- Makes a toy robot's two legs swing against each other, and so keeps its body upright.
- Datum: the pivot's axis, z = 0 at the rocker's underside. x is sideways, y back.
- Pivot: a fixed ABS post 6.4 mm in diameter. A screw head 8 mm wide sits above it, with its underside at z = 3.6.
- Leg cranks: a 5 mm acetal ball on each side at x = ±10.5, z = 1.4. They move to y = ±2.85 in opposite senses, which turns the rocker 15°.
- Centring springs: one each side, along x at y = 12, z = 1.4, 5 mm outside and 4 mm inside, ending at x = ±1.5.
- Spring cradles: fixed ABS walls round the springs' outer ends, as high as the rocker's top. Their nearest corners are at x = ±9.96, y = 7.86, level with the rocker's underside.
- Worst load: both balls push the same way along y, 200 N each.
- Greased, indoors, one or two swings a second.
- Quantity: 100,000 a year.

Two balls that slide while they push call for a slippery, strong plastic. Acetal runs well on the ABS post and moulds to size. The balls are acetal too, and acetal wears and squeaks on itself when dry, so the forks need their grease.

Each side is an open fork 5.2 mm wide, so the 5 mm ball has 0.1 mm each side. More play would let the body nod. The fork is open outward because the ball moves along it as the rocker turns.

The prongs decide the size. They are 4.8 mm wide at the root, taper to 1.0 mm at the tip and are 3.4 mm thick. At full swing the ball pushes 3.4 mm from the root with 207 N: 700 N mm / 13.1 mm³ = 54 MPa. Acetal yields near 65 MPa, so there's little to spare, and the fork's inner corners are rounded by 1 mm.

The tips are this thin because a prong at full swing passes the corner of a spring cradle. A tip of 1.4 mm would have only 0.03 mm to spare, and the pivot's play of 0.12 mm each way would let it strike. The 1.0 mm tip leaves 0.27 mm, or 0.15 mm with the play taken up, and the highest stress stays at the root.

A tail 3 mm wide reaches back between the springs. Short spigots on it enter the coils and keep them in line.

CAD program (CadQuery, mm):

```python
"""Rocker."""

import math
import cadquery as cq

PAST = 0.6  # a form runs on this far beyond its parting
CRANK_X = 9
CRANK_T = 3
FINGER, BALL_D, ROCKER_T, PRONG, TAIL_Y, TAIL_W = 11, 5, 3.4, 4.8, 12, 3
ROCKER_Z = FINGER - 1.4
ROCKER_PIVOT = 6.4
DRAFT = math.tan(math.radians(0.5))


def both(half):
    """The whole of a symmetric outline."""
    return [*half, *[(-x, y, r) for x, y, r in reversed(half)]]


def ring(points, z, grow):
    """An outline of (x, y, corner radius) at height z, moved outward by grow."""
    wire = cq.Workplane("XY", origin=(0, 0, z))
    for i, (x, y, r) in enumerate(points):
        p = cq.Vector(x, y)
        a = (p - cq.Vector(*points[i - 1][:2])).normalized()
        b = (cq.Vector(*points[(i + 1) % len(points)][:2]) - p).normalized()
        turn = a.cross(b).z
        corner = p + cq.Vector(a.y + b.y, -a.x - b.x) * (grow / (1 + a.dot(b)))
        if r:
            r += grow * math.copysign(1, turn)
        back = r * abs(turn) / (1 + a.dot(b))
        start, end = corner - a * back, corner + b * back
        wire = wire.lineTo(start.x, start.y) if i else wire.moveTo(start.x, start.y)
        if r:
            mid = corner + (b - a).normalized() * (math.hypot(r, back) - r)
            wire = wire.threePointArc((mid.x, mid.y), (end.x, end.y))
    return wire.close().val()


def make_rocker():
    """A fork for each crank's ball, so that the legs swing against each other, and a tail between the centring springs; z = 0 is its underside."""
    slot, root, reach = BALL_D / 2 + 0.1, CRANK_X - 1.5, CRANK_X + CRANK_T + 1.3
    tip = 1  # width of a prong's end, which passes the corner of a spring cradle at full swing
    outline = both([
        (root, -slot - PRONG, 3),
        (reach, -slot - tip, 0.6),
        (reach, -slot, 0),
        (root, -slot, 1),
        (root, slot, 1),
        (reach, slot, 0),
        (reach, slot + tip, 0.6),
        (root, slot + PRONG, 3),
        (TAIL_W / 2 + 0.6, slot + PRONG + 0.2, 1),
        (TAIL_W / 2, TAIL_Y - 3, 0),
        (TAIL_W / 2, TAIL_Y + 2.8, 0.6),
    ])
    fork = cq.Solid.makeLoft(
        [ring(outline, z, -(z + PAST) * DRAFT) for z in (0, ROCKER_T)], True
    )
    tail = (
        cq.Workplane("XY", origin=(0, TAIL_Y, 0))
        .rect(7, 2.2)
        .extrude(2 * (FINGER - ROCKER_Z))
        .edges("|Z")
        .fillet(0.49 * 2.2)
    )
    pivot_r = (ROCKER_PIVOT + 0.15) / 2
    height = ROCKER_T + 1.5
    pivot = cq.Solid.makeCone(
        pivot_r + height * DRAFT, pivot_r, height, pnt=cq.Vector(0, 0, -1)
    )
    return cq.Workplane(obj=fork).union(tail).cut(cq.Workplane(obj=pivot))


result = make_rocker()
```
